Opposite the clamping stem of a dial indicator, the spindle's 3.19 mm js5 tail needs a bearing with 0.005 to 0.015 mm of play that also ends the stroke both ways. All lengths are from a flat on the aluminium case with an 8.4 mm spot face and a 7 mm H7 hole, 6.1 mm deep: at rest the spindle's 3.99 mm shoulder is 11.5 mm inside and must be stopped after 5.3 mm of travel, against a 50 N thumb push outward. A cap on the tail, with a 6.2 mm bore, has its mouth 1.2 mm outside at rest, and the 1 mm rubber ring on its floor must land 4.5 mm outside; the gauge runs dry in dusty garages, and 10,000 are needed yearly.

Both stops fix the length: the inner end lies 6.2 mm inside the flat, and the outer end 4.5 mm outside. It is turned from stainless 303, ground on its seat and honed.

The thumb push bears on a ring between the 3.99 mm shoulder and the 3.4 mm relieved bore, 3.4 mm² in area, so 50 N gives 15 MPa. It also tries to push the bush out of the case. The 7.025 mm press seat holds about 190 N at the least H7/r6 interference.

An 8 mm collar, 0.9 mm thick, sets the depth and stays 0.3 mm short of the cap's mouth. Beyond it a 5.8 mm nipple enters the cap with 0.2 mm of clearance all round and gives the rubber ring a flat landing. The 3.2 mm JS5 land is the outer 4 mm of the bore, clear of the press fit's squeeze.

The part in CadQuery (millimetres):

```python
"""Upper bush."""

import cadquery as cq

EDGE = 0.2
SEAT_D = 7.025
SEAT_L = 6.2
TAIL_BORE = 3.2
LAND_L, BORE_RELIEF = 4, 0.2  # the spindle's tail runs in this one honed land, which lies outside the press fit
BUFFER_CORD = 1
COLLAR_D, COLLAR_L = 8, 0.9
CAP_L = 5.9
CAP_GAP = 0.3
NIPPLE_D = 5.8
CAP_FLOOR = 1.6

NIPPLE_L = CAP_GAP + CAP_L - CAP_FLOOR - BUFFER_CORD
SEAT = [(SEAT_D / 2 - EDGE, -SEAT_L), (SEAT_D / 2, 2 * EDGE - SEAT_L), (SEAT_D / 2, 0)]
BUSH = [
    *SEAT,
    (COLLAR_D / 2, 0),
    (COLLAR_D / 2, COLLAR_L),
    (NIPPLE_D / 2, COLLAR_L),
    (NIPPLE_D / 2, COLLAR_L + NIPPLE_L - EDGE),
    (NIPPLE_D / 2 - EDGE, COLLAR_L + NIPPLE_L),
]

sleeve = (
    cq.Workplane("XZ")
    .polyline([(0, -SEAT_L), *BUSH, (0, COLLAR_L + NIPPLE_L)])
    .close()
    .revolve(360, (0, 0), (0, 1))
    .faces("<Z")
    .workplane()
    .cboreHole(TAIL_BORE, TAIL_BORE + BORE_RELIEF, SEAT_L + COLLAR_L + NIPPLE_L - LAND_L)
)

result = sleeve
```
